On a small quadcopter, four M2 x 10 screws hang down through 2.2 mm holes in a 2 mm plate to carry the flight controller, and each must be locked to the plate so that it stays put while the board is off. Below this locking piece the same screw still has to pass a board with grommets 3 mm thick and leave 2.7 mm for the fastener under it, and a neighbouring flange limits the diameter to 5.5 mm. Owners fit it by hand, mass counts, and 40,000 are needed a year.

The screw length decides the height: 10 - 2 - 3 - 2.7 leaves 2.3 mm, so the nut is 2 mm high and keeps five turns of the 0.4 mm thread.

A round nut 3.4 mm across leaves 0.7 mm of wall outside the thread and stays well inside the 5.5 mm limit. Its rim is knurled, so fingers or pliers can hold it in any position. Both ends have 0.15 mm chamfers, and either can face the plate.

Aluminium 6061-T6 bar is light, and is turned, knurled and tapped before anodising.

The model, in FreeCAD:

```python
"""Round nut."""

import FreeCAD as App
import Part
from FreeCAD import Vector

M2 = 2
ROUND_NUT_D, ROUND_NUT_H = 3.4, 2                # knurled, for fingers or pliers
CHAMFER = 0.15

nut = Part.makeCylinder(ROUND_NUT_D / 2, ROUND_NUT_H)
nut = nut.makeChamfer(CHAMFER, [e for e in nut.Edges if isinstance(e.Curve, Part.Circle)])
nut = nut.cut(Part.makeCylinder(M2 / 2, ROUND_NUT_H + 2, Vector(0, 0, -1)))

result = nut
Part.show(result)
```
